The job is to join a ring magnet to a pump impeller and let both run on a fixed ceramic shaft at 3,000 rpm, lubricated by tank water. Quantity is 100,000 a year.

Heights are from the magnet's middle. The ferrite ring is 12 mm outside and 16 mm long. Its 5.6 mm bore has a flat 2.4 mm from the axis. The shaft is 2.5 mm, and thrust washers face each other at +9.5 and −24.5.

The impeller's hub runs from −22.3 to −11.7 with a 5.1 mm bore that widens slightly upward. On top it has a stop 45° wide, out to radius 3.8 and up to −9.4. The impeller must push on by hand, stay on, and swing freely for at least a third of a turn before it is driven. Rotation may be either way, with up to 16 mN·m.

Moulding the sleeve through the magnet saves a glue joint. Acetal runs well on ceramic in water. It fills the D-shaped bore, so the flat carries the torque, and 9 mm flanges at both ends lock the ring lengthwise.

Below the magnet a 4.8 mm stem carries the impeller. Two barbs, each 0.35 mm larger than the hub's bore in radius, hold it. A slit 1 mm wide and 8 mm long lets them close as it is pushed on.

A 45° dog under the flange meets the impeller's 45° stop, which leaves 270° free. At a radius of about 3 mm, 16 mN·m is only some 5 N on the dog.

The sleeve is 33.2 mm long, 0.8 mm less than the space between the washers. One 2.6 mm core pin of that length would be too slender, so the sleeve is moulded solid. It is then drilled to 2.6 mm, at the price of an extra operation.

The part in CadQuery (millimetres):

```python
"""Rotor sleeve."""

import math
import cadquery as cq

PLAY = 0.15
RUN = 0.2
MAGNET_D, MAGNET_L, MAGNET_BORE, MAGNET_FLAT, MAGNET_Z = 12, 16, 5.6, 2.4, 14
SHAFT_L = 45
SHAFT_Z = -16
BUSH_H = 6
BUSH_FLOOR = 1
WASHER_T = 0.5
END_PLAY = 0.4
SLEEVE_BORE, STEM_D, FLANGE_D, FLANGE_T, DOG_H, DOG_ANGLE = 2.6, 4.8, 9, 1.2, 2.3, 45
BARB, BARB_H, BARB_ANGLE, SLIT_W, SLIT_H = 0.35, 1.6, 60, 1, 8
HUB_D = 8
BUSH_Z = (SHAFT_Z - BUSH_FLOOR, SHAFT_Z + SHAFT_L + BUSH_FLOOR)
SLEEVE_Z = (BUSH_Z[0] + BUSH_H + WASHER_T + END_PLAY, BUSH_Z[1] - BUSH_H - WASHER_T - END_PLAY)
FLANGE_Z = MAGNET_Z - MAGNET_L / 2 - FLANGE_T


def level(z):
    return cq.Workplane("XY", origin=(0, 0, z))


def sector(plane, radii, start, angle):
    """Part of a ring, anticlockwise from start."""
    inner, outer = (
        [
            (r * math.cos(math.radians(a)), r * math.sin(math.radians(a)))
            for a in (start, start + angle / 2, start + angle)
        ]
        for r in radii
    )
    return (
        plane.moveTo(*inner[0])
        .lineTo(*outer[0])
        .threePointArc(outer[1], outer[2])
        .lineTo(*inner[2])
        .threePointArc(inner[1], inner[0])
        .close()
    )


def make_magnet():
    # the flat carries the torque
    flat = cq.Workplane("XY", origin=(MAGNET_FLAT, 0, 0)).box(
        1, MAGNET_BORE, MAGNET_L, centered=(False, True, True)
    )
    return (
        cq.Workplane("XY")
        .circle(MAGNET_D / 2)
        .circle(MAGNET_BORE / 2)
        .extrude(MAGNET_L / 2, both=True)
        .union(flat)
    )


def sleeve_blank():
    """As moulded through the magnet, whose middle is z = 0."""
    foot, seat, top = (z - MAGNET_Z for z in (SLEEVE_Z[0], FLANGE_Z, SLEEVE_Z[1]))
    stem, flange, barb = STEM_D / 2, FLANGE_D / 2, STEM_D / 2 + PLAY + BARB
    sleeve = (
        cq.Workplane("XZ")
        .polyline([
            (0, foot), (stem, foot), (barb, foot + 0.75 * BARB_H), (barb, foot + BARB_H), (stem, foot + BARB_H),
            (stem, seat), (flange, seat), (flange, top), (0, top),
        ])
        .close()
        .revolve(360, (0, 0, 0), (0, 1, 0))
        .cut(make_magnet())
    )

    # drive dog
    dog = sector(level(seat), (SLEEVE_BORE / 2, HUB_D / 2 - RUN), -DOG_ANGLE / 2, DOG_ANGLE).extrude(-DOG_H)
    sleeve = sleeve.union(dog)

    # two barbs are left, and the slit lets them pass the impeller
    for side in (0, 180):
        gap = sector(level(foot), (stem, flange), side + BARB_ANGLE / 2, 180 - BARB_ANGLE).extrude(BARB_H)
        sleeve = sleeve.cut(gap)
    slit = level(foot).box(SLIT_W, FLANGE_D, SLIT_H, centered=(True, True, False))
    return sleeve.cut(slit)


result = sleeve_blank().faces(">Z").workplane(origin=(0, 0, 0)).hole(SLEEVE_BORE)
```
